The larger of two coaxial stage knobs on a microscope turns this hollow shaft, which hangs on a fixed post and drives a rack at its top. Heights run downward from the face of the post's collar. The post is 8 mm in diameter. The rack, module 0.5 with 20° teeth, is 4 mm thick, from 0.2 to 4.2 mm, and its pitch line is 6.5 mm from the post's axis. Shaft and rack travel 24 mm past each other. A cover leaves an 11.6 mm opening between 4.9 and 6.7 mm. The knob, moulded in ABS, grips from 37.2 to 40.2 mm with a 10.97 mm bore. Below, a wave washer 8.4 x 14 mm, pressing 12 N at its working height of 0.8 mm, rests on a disc at 46.5 mm. The shaft slides on from below and must turn without wobble under a 200 N mm twist. One per microscope, 20,000 a year.

One piece serves as pinion, bearing and knob seat, so no joint between the knob's seat and the teeth can work loose. It is 45.7 mm long, which fills the space between collar and washer at the washer's working height. With 0.05 mm of play on the post over that length, the hanging knob can hardly tilt.

The pitch line gives 26 teeth. They are 4.4 mm wide and cover the rack by 0.2 mm at each face. The body is 11 mm in diameter: it presses into the knob, passes the 11.6 mm opening, and lies below the 11.75 mm tooth root, so the hob runs out freely. The wall is 1.5 mm.

The lower end has a short chamfer to lead the knob on. The knob's seat has a straight knurl of 69 crests from 37.2 to 40.2 mm, 11.2 mm over the crests and 10.8 mm in the furrows, rolled on the lathe before the bore is finished. Left plain, it would not hold the 200 N mm for long: the interference would be only 0.03 mm, which a moulded bore can miss and creep in the ABS eases. At the seat's radius of 5.5 mm the twist is 36 N, and even ten crests, each 3 mm long and 0.1 mm deep in the ABS, would bear it at 12 MPa, well under the 40 or so at which ABS yields. The barrel is turned and knurled from free-cutting steel against a centre, hobbed, then blackened. Steel suits the teeth, since the same fifteen or so mesh with the rack on every pass.

CAD program (CadQuery, mm):

```python
"""Y barrel. z runs upward along the post's axis, and the face of the post's collar is at z = 135.7 (COLLAR_Z); the solid named collar is the toothed rim."""

import cadquery as cq
from math import acos, cos, degrees, pi, radians, sin, tan


def polar(r, angle):
    return (r * cos(radians(angle)), r * sin(radians(angle)))


BACKLASH = 0.05
PLAY = 0.05
MODULE = 0.5
Y_TEETH = 26


def gear(plane, module, teeth, shift=0, phase=0):
    """The outline of an involute gear of 20 degrees, with a tooth at the angle phase."""
    r, pressure = module * teeth / 2, radians(20)
    base, root, tip = r * cos(pressure), r - module * (1.25 - shift), r + module * (1 + shift)
    foot, thick = max(base, root), module * (pi / 2 + 2 * shift * tan(pressure)) - BACKLASH
    middle = (foot + tip) / 2

    def flank(radius, tooth, side):
        roll = acos(min(base / radius, 1))
        return polar(radius, phase + 360 * tooth / teeth + side * degrees(thick / 2 / r + tan(pressure) - pressure - tan(roll) + roll))

    wire = plane.moveTo(*flank(root, 0, -1))
    for k in range(teeth):
        if k > 0:
            wire = wire.lineTo(*flank(root, k, -1))
        if foot > root:
            wire = wire.lineTo(*flank(foot, k, -1))
        wire = (
            wire.threePointArc(flank(middle, k, -1), flank(tip, k, -1))
            .lineTo(*flank(tip, k, 1))
            .threePointArc(flank(middle, k, 1), flank(foot, k, 1))
        )
        if foot > root:
            wire = wire.lineTo(*flank(root, k, 1))
    return wire.close()


COLLAR_Z = 135.7

collar = gear(cq.Workplane("XY", origin=(0, 0, 131.3)), MODULE, Y_TEETH).extrude(COLLAR_Z - 131.3)

# The knob's seat: a straight knurl, rolled from the 11 mm body, whose crests bite into the knob's 10.97 bore
CRESTS = 69
knurl = (
    cq.Workplane("XY", origin=(0, 0, 95.5))
    .polyline([polar((10.8 if k % 2 else 11.2) / 2, 180 * k / CRESTS) for k in range(2 * CRESTS)])
    .close()
    .extrude(98.5 - 95.5)
)

# The profile is necked to 10 mm at the seat only to make room for the knurl, which fills it
barrel = (
    cq.Workplane("XZ")
    .polyline([(0, 131.3), (11 / 2, 131.3), (11 / 2, 98.5), (10 / 2, 98.5), (10 / 2, 95.5), (11 / 2, 95.5), (11 / 2, 90.5), (10.4 / 2, 90), (0, 90)])
    .close()
    .revolve(360, (0, 0, 0), (0, 1, 0))
    .union(knurl)
    .union(collar)
)
bore = cq.Workplane("XY", origin=(0, 0, 89)).circle((8 + PLAY) / 2).extrude(136 - 89)

result = barrel.cut(bore)
```
